Lid over the plant housing of a kitchen cabinet; it comes off for service with the mains cord still connected. Datum: centre of its top face; x right, y rear, z up, mm.

- The housing below is 772.6 wide and 602 long, and reaches down to z −139. Its front and rear are already closed.
- M4 threads beneath the top: x −300/0/300, at y −270 and y 289.
- A filler cap, 44 across, comes up flush at (70, −25) through a rubber ring that needs a 50 mm hole.
- A cable gland, 34.6 over its corners, stands out on the right at y −115, z −86. It sits in a tab of the housing, 70 wide and reaching up to z −60.5, which lies against the lid's inside.
- M5 earthing stud, a clinch stud pressed into the lid at (250, −190).
- Switchgear stands between y −242 and −108. Cooling air must enter beside it from both sides, and a rear fan draws it out. Splashes must stay out.
- Wiped daily. 400 a year.

Front and rear are closed already, so the lid is a plain U with two folds: 775 mm wide, 602 long and 139 high. It carries nothing, and 1.21 mm 304 keeps it light to lift.

Splashes rule out open slots for the air. Louvres shed water, and a turret punch forms them with a stock tool in the same set-up as the holes, so no special die is needed for 400 a year. Each side has eight, in two columns of four beside the switchgear. They are 36 x 8 mm, stand 3.5 mm proud and open downward. All are formed outward, well away from the bends.

For the gland the right side has a slot 38 mm wide, open at the bottom, so the lid lifts straight up past it. The housing's tab covers the slot from behind, 16 mm past it on each side and 6.5 mm above, and keeps splashes out. The six screws get 4.5 mm holes, the filler's ring its 50 mm hole and the earthing stud a 5 mm one.

CAD program (CadQuery, mm):

```python
"""Cover."""

import cadquery as cq

THIN = 1.21
T = 1.52
CLEAR = {4: 4.5, 5: 5.5, 6: 6.6}  # clearance holes, by thread
WIDTH, DEPTH, HEIGHT = 775, 562, 1086
HOOD_Z = 947
GLAZING = 9
RETAINER_Y = 2 * T + GLAZING
CATCH_H = 8  # depth of the cabinet's door catches; the lid ends flush with the doors
FRONT = DEPTH / 2 + CATCH_H + RETAINER_Y
RESERVOIR_X = 70
RESERVOIR_Y = -25
LOUVRE_L, LOUVRE_W, LOUVRE_H = 36, 8, 3.5  # the hoods have straight slopes
LOUVRE_Y, LOUVRE_Z, LOUVRE_PITCH = (-221, -173), 990, 14
LOUVRES = [(y, LOUVRE_Z + LOUVRE_PITCH * k) for y in LOUVRE_Y for k in range(4)]
COVER_SCREWS = [(x, y) for y in (-270, FRONT - 12) for x in (-300, 0, 300)]
CAP_HOLE = 50
GLAND_AT = (-115, 1000)
GLAND_SLOT = 38
COVER_EARTH = (250, -190)


def louvre(z):
    """The wedge under a louvre's hood, standing on z and open toward -y."""
    l, w, h = LOUVRE_L / 2, LOUVRE_W / 2, LOUVRE_H
    slope = cq.Workplane("YZ").polyline([(-w, z), (w, z), (-w, z + h)]).close().extrude(l, both=True)
    ends = (
        cq.Workplane("XZ")
        .polyline([(-l, z), (l, z), (l - h, z + h), (h - l, z + h)])
        .close()
        .extrude(2 * w, both=True)
    )
    return slope.intersect(ends)


x, h = WIDTH / 2, HEIGHT - HOOD_Z
inside = (
    cq.Workplane("XY", origin=(0, 0, -h))
    .box(WIDTH - 2 * THIN, 2 * FRONT, h - THIN, centered=(True, True, False))
    .edges("|Y and >Z")
    .fillet(THIN)
)
cover = (
    cq.Workplane("XY", origin=(0, 0, -h))
    .box(WIDTH, 2 * FRONT, h, centered=(True, True, False))
    .edges("|Y and >Z")
    .fillet(2 * THIN)
    .cut(inside)
)
cover = (
    cover.faces(">Z")
    .workplane(origin=(0, 0, 0))
    .pushPoints(COVER_SCREWS)
    .hole(CLEAR[4], 12)
    .pushPoints([(RESERVOIR_X, RESERVOIR_Y)])
    .hole(CAP_HOLE, 12)
    .pushPoints([COVER_EARTH])
    .hole(5, 12)
)
cover = cover.cut(
    cq.Workplane("XY", origin=(x, GLAND_AT[0], GLAND_AT[1] + GLAND_SLOT / 2 - HEIGHT - h))
    .box(4 * THIN, GLAND_SLOT, h, centered=(True, True, False))
)

hood, hollow = louvre(0).val(), louvre(-THIN).val()
for s in (-1, 1):
    for y, z in LOUVRES:
        place = cq.Plane((s * x, y, z - HEIGHT), (0, s, 0), (s, 0, 0)).location
        cover = cover.union(cq.Workplane(obj=hood.moved(place)))
        cover = cover.cut(cq.Workplane(obj=hollow.moved(place)))

result = cover
```
